The frame of a small parallel gripper holds its servo and its jaw rail in line. Sizes are from the servo's axis and the frame's back face. From behind comes the servo, 27 mm wide, with a 20.97 mm collar, a boss 17 mm wide from 12.7 to 20.2 mm below the axis, and M2 threads at ±11.5 mm, 6 and 19.5 mm below. A bracket lies on the back out to ±26 mm, with M2 threads at (±22, ±6.5). In front, on the horizontal centre line, stand two rail seats with M2 threads at ±22.5 and ±37.5 mm and 2 mm dowels at ±18.75 and ±41.25 mm. The rail must sit true to the servo's axis, because racks mesh there. The jaws are 27 mm high, reach 49.6 mm out when open, and start 3.2 mm in front of the back face. Each rack pushes with up to 62 N. 1,500 frames a year.

What matters here is where the holes lie, so servo and rail seats are located in one flat face. The frame is a tray of 1.5 mm 5052, laser-cut and folded, with lips that stiffen it and shield the jaws.

A reamed 21 mm hole centres the servo's collar. Each seat's inner dowel goes into a reamed 2.02 mm hole. The outer one has 2.2 mm, which leaves room for error in the dowels' spacing.

The seat screws enter from behind with heads flush in 4.4 mm countersinks, since the bracket lies over the inner ones.

Outside, the tray is 103 × 31 mm. That leaves 0.5 mm above and below the jaws, and 0.4 mm at each end when they are open. The inside bends end 3 mm from the back face, so they clear the racks. The lower lip is interrupted in the middle, where a 28 mm wide tab runs down to take the servo's lower screws.

CAD program (CadQuery, mm):

```python
"""Gripper frame. A shallow tray that faces -x, with a tab below for the servo; its origin is on the servo's axis, in its back face."""

import cadquery as cq

THIN = 1.5
M2_CLEAR = 2.4
M2_FLUSH = 4.4  # the full countersink of ISO 15065, where another piece lies over the head
SMALL_HOLES = [(x, y) for x in (-6, -19.5) for y in (-11.5, 11.5)]
SMALL_WINDOW, SMALL_WINDOW_END, SMALL_BOSS = 17.6, 20.5, 7.5
COLLAR = 21
BRACKET_SCREWS = (44, 13)
FRAME_WIDTH = 103
FRAME_HEIGHT = 31
FRAME_LIP = 9.5
FRAME_LOBE = 13.5
FRAME_END = 13
LOBE_FROM, FRAME_TAB, FRAME_TAB_END = 33, 28, -25
RAIL_PITCH = 15
DOWEL_SLIP, DOWEL_FREE = 2.02, 2.2  # in the frame a seat's inner dowel is a slip fit, and its outer one has room for the pitch
SIDES = (-1, 1)


def small_servo_window():
    """The pilot for a small servo's collar, and a window for its boss; across is y, and the case hangs toward -z."""
    height = SMALL_BOSS + 0.6
    boss = (
        cq.Workplane("YZ", origin=(0, 0, -SMALL_WINDOW_END + height / 2))
        .rect(SMALL_WINDOW, height)
        .extrude(-THIN)
        .edges("|X")
        .fillet(1.5)
    )
    return (
        cq.Workplane("YZ")
        .circle(COLLAR / 2)
        .pushPoints([(y, x) for x, y in SMALL_HOLES])
        .circle(M2_CLEAR / 2)
        .extrude(-THIN)
        .union(boss)
    )


SEAT_HOLES = [k * RAIL_PITCH / 2 for k in range(-2, 3)]  # about the seat's middle; rail screws and frame screws in turn
SEAT_Y, SEAT_DOWELS = 2 * RAIL_PITCH, [s * 0.75 * RAIL_PITCH for s in SIDES]

wide, high, bend = FRAME_WIDTH / 2, FRAME_HEIGHT / 2, 2 * THIN
lips = (
    cq.Workplane("XY", origin=(-FRAME_LOBE, 0, 0))
    .box(FRAME_LOBE, FRAME_WIDTH, FRAME_HEIGHT, centered=(False, True, True))
    .edges("|Y and >X")
    .fillet(bend)
    .faces("<X or |Y")
    .shell(-THIN)
)
ends = (
    cq.Workplane("XY", origin=(-FRAME_END, 0, 0))
    .box(FRAME_END, FRAME_WIDTH, 2 * (high - bend), centered=(False, True, True))
    .edges("|Z and >X")
    .fillet(bend)
    .faces("<X or |Z")
    .shell(-THIN)
)
rise = FRAME_LOBE - FRAME_LIP
plan = [(0, wide - bend), (-bend, wide - bend), (-bend - 1, wide), (-FRAME_LOBE + 1, wide), (-FRAME_LOBE, wide - 1), (-FRAME_LOBE, LOBE_FROM + rise), (-FRAME_LIP, LOBE_FROM)]
outline = cq.Workplane("XY").polyline(plan + [(x, -y) for x, y in plan[::-1]]).close().extrude(high, both=True)
notch = cq.Workplane("XY", origin=(0, 0, -high)).box(2 * FRAME_LOBE + 2, FRAME_TAB + 2 * THIN, 2 * bend)
tab = (
    cq.Workplane("YZ", origin=(0, 0, FRAME_TAB_END / 2))
    .rect(FRAME_TAB, -FRAME_TAB_END)
    .extrude(-THIN)
    .edges("|X and <Z")
    .fillet(2)
)
frame = lips.intersect(outline).union(ends).cut(notch).union(tab).cut(small_servo_window())

# in line with the servo's pilot, which sets the rail on the pinion's axis
for y, d in zip(SEAT_DOWELS, (DOWEL_SLIP, DOWEL_FREE)):
    frame = frame.copyWorkplane(cq.Workplane("YZ")).pushPoints([(s * (SEAT_Y + y), 0) for s in SIDES]).hole(d)

frame = (
    frame.copyWorkplane(cq.Workplane("YZ"))
    .rarray(*BRACKET_SCREWS, 2, 2)
    .hole(M2_CLEAR)
    .copyWorkplane(cq.Workplane("YZ"))
    .pushPoints([(s * SEAT_Y + y, 0) for s in SIDES for y in SEAT_HOLES[1::2]])
    .cskHole(M2_CLEAR, M2_FLUSH, 90)
)

result = frame
```
